Brush dust and drips must be kept off two circuit boards that lie on the round lower plate, 284 mm across, of a rail robot. From the plate's centre, with y to the back, the boards are 70 x 90 mm at (54, 0) and 110 x 62 mm at (4, -91), 5 mm up, with plugs on top. A 24 mm cable way at (3, 0) and a 19 mm connector nut at (3, 30) need cover too. The travel motor and its belt take the space left of x = -25 and behind y = -56; posts begin at x = 94, y = +-43. The drive wheel dips to 44 mm above the plate at its centre. M3 threads wait at (-19, -20), (80, 54) and (-60, -85). Thirteen cables of 2 to 4 mm enter: four from the right, four from the left, five from behind. The boards must stay accessible. 150 a year.

The plate already makes a floor, so the box is only a fence with a separate lid, bedded in sealant and held by three M3 feet. PA12 powder printing gives the stepped outline, hooks and screw bosses without a tool, and the material insulates.

- The walls are 2 mm thick and 40 mm high. That leaves about 33 mm over the boards for plugs and cables, and 4 mm under the wheel for a lid.
- A lid cannot be lifted in 4 mm, so it slides out to the front. Two hooks hold its back edge and two screws in 8 mm bosses its front.
- The outline steps in at x = -14 and y = -57.5 to pass the motor and belt, and ends at x = 92, short of the posts.
- Each cable has a round-bottomed notch, open at the top and 0.2 mm wider than the cable. Cables are laid in with their plugs on, and enter as high as possible, above any water on the plate.

The model, in FreeCAD:

```python
"""Board box. A fence that is bedded in sealant on the lower plate. Two hooks and two screws hold its lid, which slides out to the front."""

import FreeCAD as App
import Part
from FreeCAD import Vector

CLEAR = {1.6: 1.8, 2: 2.4, 2.5: 2.9, 3: 3.4, 4: 4.5, 5: 5.5, 6: 6.6}
BOX_LEFT, BOX_RIGHT, BOX_FRONT, BOX_BACK, BOX_STEP = -55, 92, -135, 49, (-14, -57.5)  # it steps in round the travel motor and its belt
BOX_OUTLINE = [(BOX_RIGHT, BOX_BACK), (BOX_STEP[0], BOX_BACK), BOX_STEP, (BOX_LEFT, BOX_STEP[1]), (BOX_LEFT, -125), (-30, BOX_FRONT), (30, BOX_FRONT), (63, -125), (BOX_RIGHT, -96)]
BOX_H, BOX_WALL, BOX_FOOT, BOX_FEET = 40, 2, (12, 2), ((-19, -20), (80, 54), (-60, -85))
LID_T, LID_EAVES, LID_HOOKS, LID_SCREWS = 1.5, 1, (10, 64), ((-24, -130), (24, -130))
NOTCHES = {  # each cable enters close under the lid: x, y and its diameter
    "front plus": (BOX_RIGHT, -2.5, 2), "front minus": (BOX_RIGHT, 2.5, 2), "front switch": (BOX_RIGHT, -26, 2.5), "front ranger": (BOX_RIGHT, -75, 2.5),
    "rear plus": (BOX_STEP[0], 21.5, 2), "rear minus": (BOX_STEP[0], 26.5, 2), "rear switch": (BOX_LEFT, -66, 2.5), "rear ranger": (BOX_LEFT, -105, 2.5),
    "brake": (-8, BOX_BACK, 2.5), "encoder": (-2, BOX_BACK, 3), "reader": (20, BOX_BACK, 2.5), "commands": (34, BOX_BACK, 3), "driver": (48, BOX_BACK, 4)}
UP = Vector(0, 0, 1)
RIGHT = Vector(1, 0, 0)
LEFT = Vector(-1, 0, 0)
BACK = Vector(0, 1, 0)


def box_block(outward):
    points = [Vector(x, y, 0) for x, y in BOX_OUTLINE]
    plan = Part.Face(Part.makePolygon(points + points[:1]))
    if outward:
        plan = plan.makeOffset2D(outward, 2)  # 2: sharp corners
    block = plan.extrude(UP * BOX_H)
    uprights = [e for e in block.Edges if e.BoundBox.ZLength > BOX_H / 2]
    return block.makeFillet(3 + outward, uprights)


def notch_way(name):
    """The way out of the box at a notch."""
    x, y, _ = NOTCHES[name]
    return BACK if y == BOX_BACK else RIGHT if x == BOX_RIGHT else LEFT


def notch(name):
    x, y, d = NOTCHES[name]
    way = notch_way(name)
    r = (d + 0.2) / 2
    side = UP.cross(way) * r
    centre = Vector(x, y, BOX_H - r)
    top = Vector(x, y, BOX_H + r)
    profile = Part.Wire([
        Part.Arc(centre - side, centre - UP * r, centre + side).toShape(),
        Part.LineSegment(centre + side, top + side).toShape(),
        Part.LineSegment(top + side, top - side).toShape(),
        Part.LineSegment(top - side, centre - side).toShape()])
    return Part.Face(profile).extrude(way * -BOX_WALL)


foot_d, foot_t = BOX_FOOT
box = box_block(0)
box = box.fuse([Part.makeCylinder(foot_d / 2, foot_t, Vector(x, y, 0)) for x, y in BOX_FEET])
box = box.cut([Part.makeCylinder(CLEAR[3] / 2, foot_t + 2, Vector(x, y, -1)) for x, y in BOX_FEET])
box = box.cut(box_block(-BOX_WALL))

box = box.fuse([Part.makeCylinder(4, 14, Vector(x, y, BOX_H - 14)) for x, y in LID_SCREWS])
box = box.cut([Part.makeCylinder(2.3 / 2, 11, Vector(x, y, BOX_H - 11)) for x, y in LID_SCREWS])

slot_w = 2 * (LID_EAVES + 1.3)
box = box.fuse([Part.makeBox(10, 6, 12, Vector(x - 5, BOX_BACK + 1 - 3, BOX_H + LID_T + 2.2 - 12)) for x in LID_HOOKS]).removeSplitter()
box = box.cut([Part.makeBox(10, slot_w, LID_T + 0.2, Vector(x - 5, BOX_BACK - 1 - slot_w / 2, BOX_H)) for x in LID_HOOKS])

box = box.cut([notch(name) for name in NOTCHES])

result = box.removeSplitter()
Part.show(result)
```
